We need a support that holds a heated quartz vessel above a steel pan and keeps the heat off the pan. Measure up from the pan's inner face and out from its axis.

- Pan: flat to 162 mm radius, with a 3.2 mm vent at the centre. A leak must show there.
- Vessel: its silicone-covered underside is flat at 30 mm height, from 43 to 122 mm radius. Inside that it bulges 3 mm lower, and a switch hangs down to 19 mm height.
- Leads: five run outward along one radius, within 17 mm either side. They are already fixed to the vessel when this part goes on.
- Side insulation: a rigid fibre tube, 150 to 167 mm radius, ends at 30 mm height and has to be fixed to this part.

The load is 300 N. The underside runs near 235 °C, briefly 330 °C, but its centre and a 40 mm strip over the leads are unheated. The pan may reach 120 °C in 35 °C air. Quantity: 100 a year.

The part must carry 300 N and insulate at up to 330 °C, so I use rigid ceramic fibre board, 30 mm thick to fill the gap. The vessel bears on about 37,000 mm², which is only 300 / 37,000 = 0.008 MPa.

At 0.08 W/mK and with the pan at its limit, 0.08 × (235 − 120) / 0.030 = 310 W/m² comes through. Shedding that over 85 K needs 3.6 W/m²K, which air and radiation should manage; a hot test must confirm it.

A pocket of 46 mm radius clears the bulge by 3 mm. It is 18 mm deep, which leaves 7 mm under the switch and 12 mm of board. A 40 mm channel of the same depth runs out to the rim, so the board drops over the fixed leads. Both thin areas lie under unheated floor.

The 160 mm radius gives the side tube a 10 mm ledge for cement and stays on the flat of the pan. A 6 mm centre hole drains the pocket to the vent. Everything is routed from the top face in one set-up.

CAD program (build123d, mm):

```python
"""Base board. z = 0 is the pan's outer face, 1.5 mm below the inner face that the brief measures from."""

from build123d import *

ON_FLOOR = (Align.CENTER, Align.CENTER, Align.MIN)
FROM_LEFT = (Align.MIN, Align.CENTER)
SHEET = 1.5
FLOOR_Z = 35.5
JACKET_T = 4
BOARD_R, BOARD_TOP, BOARD_VENT_D = 160, FLOOR_Z - JACKET_T, 6
BOARD_T = BOARD_TOP - SHEET
POCKET_R, POCKET_DEPTH, CHASE_W = 46, 18, 40

with BuildPart() as board:
    with Locations((0, 0, SHEET)):
        Cylinder(BOARD_R, BOARD_T, align=ON_FLOOR)
    with BuildSketch(Plane.XY.offset(BOARD_TOP)):  # room for the vessel's bulge, its switch and the leads
        Circle(POCKET_R)
        Rectangle(BOARD_R, CHASE_W, align=FROM_LEFT)
    extrude(amount=-POCKET_DEPTH, mode=Mode.SUBTRACT)
    Hole(BOARD_VENT_D / 2)

result = board.part
```
